When a rower lets go, a loaded lever swings back onto a rubber bumper, and this part carries that bumper on the end of a short steel stub. The stub is a 90 x 50 mm box tube with 2.5 mm walls and 5 mm outer corner radii, cut square. The bumper has an 80 x 45 mm base and is held by two M8 x 20 screws, 40 mm apart on its long centreline, of which 9.4 mm reaches past the base. The lever rests on it with 1.0 kN and lands harder when dropped; 600 are needed each year.

The part closes an open tube, backs the whole base of the bumper and supplies two threads. One plate does all three. It is S235, 90 x 50 mm with 5 mm corners, so that it follows the stub's outline and is welded round it.

The thickness is 8 mm, which gives each M8 screw a full diameter of thread. The 9.4 mm of screw passes right through and ends in the hollow stub, so the holes are tapped through and no screw can bottom before it clamps.

The plate is laser cut with the two hole centres marked, then drilled and tapped at 40 mm pitch and deburred. The rubber's 80 x 45 mm base lies wholly on the plate, which passes the blow to the tube's walls.

The part in CadQuery (millimetres):

```python
"""Stop plate."""

import cadquery as cq

WALL = 2.5
HEAVY_PLATE = 8
REAR_TUBE = (90, 50, WALL)                                             # box tube (w, h, wall); corner radius two walls
BUMPER_SCREWS = 40
SIDES = (1, -1)


def pair(pitch, y=0):
    return [(s * pitch / 2, y) for s in SIDES]


size = REAR_TUBE[:2]
thick = HEAVY_PLATE
corner = 2 * WALL
holes = pair(BUMPER_SCREWS)
hole_d = 8

result = (
    cq.Workplane("XY")
    .rect(*size)
    .extrude(thick)
    .edges("|Z")
    .fillet(corner)
    .faces(">Z")
    .workplane(origin=(0, 0, thick))
    .pushPoints(holes)
    .hole(hole_d)
)
```
